Each pole of a 250 A breaker has a yoke that wraps the heater conductor and pulls in an armature from about 2,500 A; three per breaker make 300,000 a year, used indoors from −5 °C beside a heater near 105 °C. From the heater's rear face and the lower of two 2 mm rivets, 4.5 mm apart, the heater is 14 mm wide and the stack with its rivet heads reaches 4.7 mm forward; the armature, 23 mm wide, closes at 5.3 mm forward and 4 to 11 mm up, after starting about 4.1 mm away, and swings on a 3 mm pin at 5.5 mm forward and 4.5 mm down. The case walls are 23.7 mm apart, its floor lies 12 mm down, and a 22 mm wide copper plate behind the heater bends away to the rear with an outside radius of 9.5 mm, centred 9.5 mm back and 14.5 mm up.

The flux must go round the conductor and meet the armature at both sides, so the yoke is a U, 23 mm wide. Low-carbon DC01 magnetises easily and bends well. It is stamped from 3 mm sheet and zinc plated.

At 2,500 A the two open gaps see roughly 0.0000012566 x 2,500 / 0.0082 = 0.38 T. That is far from saturation and leaves the steel something in hand as the gap closes.

The legs reach only 5.3 mm past the back, since short legs leak less flux across the U. They still hold the closed armature 0.6 mm off the rivet heads. Inside they are 17 mm apart, 1.5 mm from the heater on each side.

The back stops 6.9 mm above the lower rivet, because the copper plate's bend is 0.5 mm from its corner. Only the legs rise further, to the full height of the armature.

Lower down, ears carry the pin in 3.1 mm holes with 3 mm of metal in front. Pin and rivet holes are drilled after bending, so that the two ears line up.

The part in CadQuery (millimetres):

```python
"""Magnet yoke. Thick, with short legs, so that little flux leaks.

y points forward and z up; the heater's rear face lies at y = -52 and the lower rivet at z = 15.
"""

import cadquery as cq

WIDTH = 107
FLOOR = 3
PIVOT_PLAY = 0.1
HEATER_Y = -52
RIVET_ZS = (15, 19.5)
MAGNET_T = 3
MAGNET_W = 23
POLE_Y = -46.7
POLE_Z = (19, 26)
ARMATURE = (-46.5, 10.5)
ARMATURE_PIN = (3, 23)
RIVET_HOLE = 2.1

y, z = ARMATURE
low, ear, top = FLOOR + 1, 4.6, RIVET_ZS[1] + 2.4
front, shoulder, pole_back = y + ear, z + ear, POLE_Y - 3.7
radius = 0.8

# The bent strip
inside = (
    cq.Workplane("XY", origin=(0, HEATER_Y, 0))
    .box(MAGNET_W - 2 * MAGNET_T, 25, POLE_Z[1], centered=(True, False, False))
    .edges("|Z and <Y")
    .fillet(MAGNET_T / 2)
)
strip = (
    cq.Workplane("XY", origin=(0, HEATER_Y - MAGNET_T, 0))
    .box(MAGNET_W, 25, POLE_Z[1], centered=(True, False, False))
    .edges("|Z and <Y")
    .fillet(MAGNET_T * 1.5)
    .cut(inside)
)

# The side view: ears for the armature's pin below, poles above
outline = (
    cq.Workplane("YZ")
    .moveTo(-60, low)
    .lineTo(front - 4.5, low)
    .tangentArcPoint((front, low + 4.5), relative=False)
    .lineTo(front, shoulder - 4)
    .tangentArcPoint((POLE_Y + radius, shoulder), relative=False)
    .tangentArcPoint((POLE_Y, shoulder + radius), relative=False)
    .lineTo(POLE_Y, POLE_Z[1] - radius)
    .tangentArcPoint((POLE_Y - radius, POLE_Z[1]), relative=False)
    .lineTo(pole_back + radius, POLE_Z[1])
    .tangentArcPoint((pole_back, POLE_Z[1] - radius), relative=False)
    .lineTo(pole_back, top)
    .lineTo(-60, top)
    .close()
    .extrude(MAGNET_W, both=True)
)

pin_hole = (
    cq.Workplane("YZ")
    .center(*ARMATURE)
    .circle((ARMATURE_PIN[0] + PIVOT_PLAY) / 2)
    .extrude(WIDTH / 2, both=True)
)
rivet_holes = (
    cq.Workplane("XZ", origin=(0, HEATER_Y, 0))
    .pushPoints([(0, rivet_z) for rivet_z in RIVET_ZS])
    .circle(RIVET_HOLE / 2)
    .extrude(5, both=True)
)

result = strip.intersect(outline).cut(pin_hole).cut(rivet_holes)
```
